Rain must stay out of an engine housing while the cooler's air comes in. The opening in each door is 840 mm high. Upright strips of 3 mm steel flank it, 60 mm deep, with inner faces 800 mm apart.

Your blades go between the strips at 45°, falling outward, at a pitch of 60 mm. Seen level from outside, they should all but hide what is behind them, and nothing may stand out past the strips. Keep at least 35 mm clear between neighbours, measured square to the blades.

They carry only wind, vibration and the odd knee. Two doors take 14 each, so 336 a year, and the cost of each one counts.

At 336 a year this should be the simplest piece that works: a flat strip of 3 mm S235, 800 × 80 mm, cut with no holes and no folds.

The width comes from the 45° slope. An 80 mm blade takes up 59 mm of the 60 mm depth, thickness included. It also covers 59 mm of each 60 mm pitch in height, so hardly any level line of sight remains. A wider blade would soon stand out past the strips.

Square to the blades, the gap is 60 × 0.707 - 3 = 39 mm, above the 35 asked for.

The length reaches from strip to strip, so both ends can be welded. The 3 mm thickness matches the strips, so neither burns away first.

The part in OpenSCAD (millimetres):

```openscad
// Louvre blade.

$fn = 96;

HOOD_T = 3;
LOUVRE = [800, 840];
BLADE_W = 80;

module plate(t, size) {
    linear_extrude(t)
        square(size, center = true);
}

plate(HOOD_T, [LOUVRE[0], BLADE_W]);
```
